This part joins a landing leg to a drone's side plate; the leg is a carbon tube, 20 mm outside and 17 inside, leaning 23.5° outward, and at the ground, 14 mm below its skid's axis, it takes 190 N up and 100 N sideways. Measured out from the plate and down from two M4 screws 32 mm apart, the skid's axis is at 141 and 337.5 mm, with the tube's upper end 274 mm up the leg from it; two M3 screws, also 32 mm apart, are 74.5 mm down, a 6 mm payload rod crosses 18 mm out at anything from 62 to 74.5 mm down, and an antenna bracket takes M3 threads at 16 and 46.5 mm and at 13 and 35.5 mm. It works outdoors, and 200 are made a year.

The loads make about 47 N m where the tube ends, so the joint there sets the material. A plug of 16.8 mm goes 28 mm into the tube, with 0.1 mm all round for glue and a cross screw as a second hold. Its 10 mm bore saves mass but stops 6 mm short of the shoulder; at that point the stress is about 115 MPa, a comfortable load for 7075.

At the plate the moment becomes a pull of about 830 N on the lower screws, so the foot keeps the full distance between the screw rows. It is 4 mm thick, and 40 mm wide only at the screws; between them it narrows to the 20 mm web.

The web needn't be solid. I mill a pocket 14 mm wide from the plate's side, leaving 3 mm flanks and an outer wall that thins from 2.3 mm at the pocket's lower end to 1.7 mm at its upper end. The payload rod passes through an upright slot 6.8 mm wide, so it can rise without touching. The bracket's threads are in the flat flanks.

CAD program (CadQuery, mm):

```python
"""Leg socket. Drawn for the right side, about the leg's plane.

x runs out from the drone's middle and z up from the ground: the plate's face is at x = 50, and the M4 screws are at z = 351.5.
"""

import math
import cadquery as cq

CLEAR = {2.5: 2.9, 3: 3.4, 4: 4.5, 5: 5.3}
FRAME_X = 50  # outer face of the side plates
FLOOR_Z = 280
BAR_H = 6
EAR_Z = 351.5
SKID_X = 191
SKID_Z = 14
LEG_ANGLE = 23.5
STRUT_D = 20
STRUT_FROM = 16
STRUT_L = 258
PLUG_D, LEG_SPIGOT, LEG_SCREW, LEG_BORE = 16.8, 28, 18, 10
COLLAR_L, LEG_WEB, LEG_HOLE_Y = 7, 352, (-16, 16)
LEG_FOOT, LEG_FOOT_T, LEG_WAIST = (40, 273, 363), 4, (285, 342)  # the upper screws hold it to a shelf behind the plate, the lower ones to two bars that run across to the other leg
LEG_ROOM, LEG_WALL = (297, 358, 14, 4.2), 2.5  # a pocket from the inside, along the leg: from, to, width, corners; how far its floor lies inside the line of the tube's outside
LEG_HOLES, TIE_HOLES = ([(y, z) for y in LEG_HOLE_Y] for z in (EAR_Z, FLOOR_Z - BAR_H / 2))
BRACKET_HOLES = [(66, 305), (63, 316)]
HANGER_X = 68
HANGER_Z = 291.5
ROD_SLOT = 6.2
LOOP_DROP = 14.5
ROD_WAY = 6.8


def across(y):
    """The plane of x and z at that y; it faces -y."""
    return cq.Workplane("XZ", origin=(0, y, 0))


def on_leg(t, out=0):
    """A point t up the right leg from its skid, as x and z."""
    c, s = math.cos(math.radians(LEG_ANGLE)), math.sin(math.radians(LEG_ANGLE))
    return SKID_X - t * s + out * c, SKID_Z + t * c + out * s


STRUT_TOP = STRUT_FROM + STRUT_L


def rod_slot(plane, x, z, w):
    """An upright slot for a payload rod, w wide; the rod's lowest place is LOOP_DROP below z."""
    low, high = z - LOOP_DROP - w / 2, z + 1 + (w - ROD_SLOT) / 2
    return plane.center(x, (low + high) / 2).slot2D(high - low, w, 90)


w, z0, z1 = LEG_FOOT
foot, r, top = FRAME_X + LEG_FOOT_T, STRUT_D / 2, STRUT_TOP + COLLAR_L

web = (
    across(r)
    .polyline([(FRAME_X, z0), (foot + 1, z0), on_leg(top, -r - 4), on_leg(top, r), (foot, LEG_WEB), (foot, z1), (FRAME_X, z1)])
    .close()
    .extrude(STRUT_D)
    .edges(cq.selectors.NearestToPointSelector((foot + 1, 0, z0)))
    .fillet(4.2)
    .edges(cq.selectors.NearestToPointSelector((foot, 0, LEG_WEB)))
    .fillet(4.2)
)
body = web
for a, b in ((z0, LEG_WAIST[0]), (LEG_WAIST[1], z1)):
    body = body.union(cq.Workplane("XY", origin=(FRAME_X, 0, a)).box(LEG_FOOT_T, w, b - a, centered=(False, True, False)))
body = body.cut(rod_slot(across(r), HANGER_X, HANGER_Z, ROD_WAY).extrude(STRUT_D))

(x, z), lean = on_leg(STRUT_TOP), math.radians(LEG_ANGLE)
shoulder = cq.Plane((x, 0, z), (0, 1, 0), (math.sin(lean), 0, -math.cos(lean)))
body = (
    body.union(cq.Workplane(shoulder).circle((STRUT_D - 0.4) / 2).extrude(-COLLAR_L))
    .union(cq.Workplane(shoulder).circle(PLUG_D / 2).extrude(LEG_SPIGOT))
    .cut(cq.Workplane(shoulder).workplane(offset=LEG_SPIGOT).circle(LEG_BORE / 2).extrude(-(LEG_SPIGOT - 6)))
)

(start, end, wide, corner), (x, z) = LEG_ROOM, on_leg(0, r - LEG_WALL)
back = cq.Plane((x, 0, z), (-math.sin(lean), 0, math.cos(lean)), (-math.cos(lean), 0, -math.sin(lean)))
room = cq.Sketch().rect(end - start, wide).vertices().fillet(corner)
body = body.cut(cq.Workplane(back).center((start + end) / 2, 0).placeSketch(room).extrude(2 * STRUT_D))

result = (
    body.cut(across(r).pushPoints([on_leg(STRUT_TOP - LEG_SCREW), *BRACKET_HOLES]).circle(3 / 2).extrude(STRUT_D))
    .cut(cq.Workplane("YZ", origin=(foot, 0, 0)).pushPoints(LEG_HOLES).circle(CLEAR[4] / 2).extrude(-LEG_FOOT_T))
    .cut(cq.Workplane("YZ", origin=(foot, 0, 0)).pushPoints(TIE_HOLES).circle(CLEAR[3] / 2).extrude(-LEG_FOOT_T))
)
```
